Below each engine door of an outdoor generator enclosure, the wall has to be closed between the deck and the door. We build 600 of these a year, for left and right walls.

Datum: middle of the bay, outer face, deck. The bay is 743 mm wide and the door opening starts 103 mm up. The deck has M8 threads at ±250 mm, 24 mm behind the face. At one end stands a post with an M8 thread, at the other a panel with a 9 mm hole whose bolt comes from the panel's side. Both are 24 mm behind the face and 52 mm up. Left and right walls swap these ends.

The door's back edge closes 32 mm behind the face onto a sponge strip 18 mm wide and 12 mm thick, squeezed by 2 mm. Upright door rebates reach 20 mm into the bay at each end. The load is only the seal and the odd boot.

This is a low piece of wall that also has to carry a door seal. I fold it from 2 mm DC01 as a tray, 743 × 103 mm, with edges 40 mm deep. The folds stiffen the face and provide the flanges to bolt through. Laser and brake need no tool of its own at 600 a year.

The seal sets the rebate. The door stops at 32 mm and the squeezed strip is 10 mm thick, so its seat lies 42 mm behind the face. The top edge runs back to there and turns up 20 mm, enough for the 18 mm strip. This lip is 701 mm long, which keeps it 1 mm clear of the upright rebates at each end.

Both end flanges have the same 10.5 mm hole. It takes a pressed-in M8 nut at the panel's end, and at the post's end a flange bolt's 18 mm head covers it. So one sill serves both walls. The foot has two 9 mm holes. Powder coat all over.

The part in build123d (millimetres):

```python
"""Sill."""

from itertools import pairwise
from build123d import *

def both(half, middle=0):
    return middle - half, middle + half


def grid(us, vs):
    return [(u, v) for u in us for v in vs]


LENGTH = 3600
DECK = 420  # top of the skid
SHEET = 2  # canopy and cabinet sheet, bent to an inside radius of one thickness
BEND = 2 * SHEET  # outside radius of such a bend
CLEAR = {4: 4.5, 5: 5.5, 6: 6.6, 8: 9, 10: 11, 12: 13.5, 16: 17.5}
CLINCH = {4: (5.4, 7.9, 2), 6: (8.7, 11, 4), 8: (10.5, 12.7, 5.5), 10: (14, 17.4, 7.5)}  # hole, body, height
SEAMS = (0, 343, 978, 1562, 1720, 2463, LENGTH)
CORNER_W, SHORT_BAY, MIDDLE_W, POST_W, LONG_BAY, FAR_W = (b - a for a, b in pairwise(SEAMS))
FLANGE, LIP, BOLT_IN = 40, 20, 24  # depth of the panels, width of a door's rebate, bolt line behind the face
LIP_BACK = FLANGE + BEND
LONG_OPENING = (523, 1667)
LONG_SEAM_ZS = (472, 1720, 1830)
SILL_FEET = both(250)
WAY = {"x": (1, 0, 0), "y": (0, 1, 0), "z": (0, 0, 1), "-x": (-1, 0, 0), "-y": (0, -1, 0), "-z": (0, 0, -1)}


def outline(*corners):
    """A face through corners (u, v), rounded where a corner is (u, v, radius)."""
    turn = sum(a[0] * b[1] - a[1] * b[0] for a, b in pairwise([*corners, corners[0]]))
    with BuildSketch() as face:
        Polygon(*[c[:2] for c in corners[::1 if turn > 0 else -1]], align=None)
        for u, v, radius in (c for c in corners if len(c) == 3):
            fillet(face.vertices().sort_by_distance((u, v, 0))[0], radius)
    return face.sketch


def folded(*corners, t=SHEET, r=None):
    """Bent sheet seen on edge: one face runs through the corners and the metal lies to its left. r, or a corner's third number, is the inside radius."""
    points = [Vector(*c[:2]) for c in corners]
    lefts = [(b - a).normalized().rotate(Axis.Z, 90) for a, b in pairwise(points)]
    face, back = [], []
    for corner, point, before, after in zip(corners, points, [lefts[0], *lefts], [*lefts, lefts[-1]]):
        inner = point + (before + after) * (t / (1 + before.dot(after)))
        radius, turn = corner[2] if len(corner) == 3 else r or t, before.cross(after).Z
        radii = [(), ()] if abs(turn) < 1e-6 else [(radius + t,), (radius,)][::1 if turn > 0 else -1]
        face.append((point.X, point.Y, *radii[0]))
        back.append((inner.X, inner.Y, *radii[1]))
    return outline(*face, *reversed(back))


def circles(d, *centres, bore=0):
    with BuildSketch() as face:
        with Locations(*(centres or [(0, 0)])):
            Circle(d / 2)
            if bore:
                Circle(bore / 2, mode=Mode.SUBTRACT)
    return face.sketch


def prism(axis, span, sketch, mode=Mode.ADD):
    """Extrudes a sketch along an axis, between two coordinates."""
    start, end = sorted(span)
    plane = {"x": Plane.YZ.offset(start), "y": Plane.XZ.offset(-start), "z": Plane.XY.offset(start)}[axis]
    extrude(plane * sketch, amount=end - start, dir=WAY[axis], mode=mode)


def cut(axis, span, sketch):
    prism(axis, span, sketch, Mode.SUBTRACT)


def above(*heights):
    return [z - DECK for z in heights]


def tray(wide, zs, deep):
    """A face with all four edges folded back."""
    half, (low, high) = wide / 2, zs
    prism("z", (low + BEND, high - BEND), folded((-half, deep), (-half, 0), (half, 0), (half, deep)))
    prism("x", both(half - BEND), folded((deep, high), (0, high), (0, low), (deep, low)))


def seam_holes(span, zs, d=CLEAR[8]):
    cut("x", span, circles(d, *grid([BOLT_IN], above(*zs))))


def foot_holes(*centres):
    cut("z", (0, SHEET), circles(CLEAR[8], *centres))


high = LONG_OPENING[0] - DECK
with BuildPart() as part:
    tray(LONG_BAY, (0, high), FLANGE)
    prism("x", both(LONG_BAY / 2 - LIP - 1), folded((LIP_BACK - SHEET, high + LIP), (LIP_BACK - SHEET, high), (BOLT_IN, high)))
    seam_holes(both(LONG_BAY / 2), LONG_SEAM_ZS[:1], CLINCH[8][0])
    foot_holes(*grid(SILL_FEET, [BOLT_IN]))

result = part.part
```
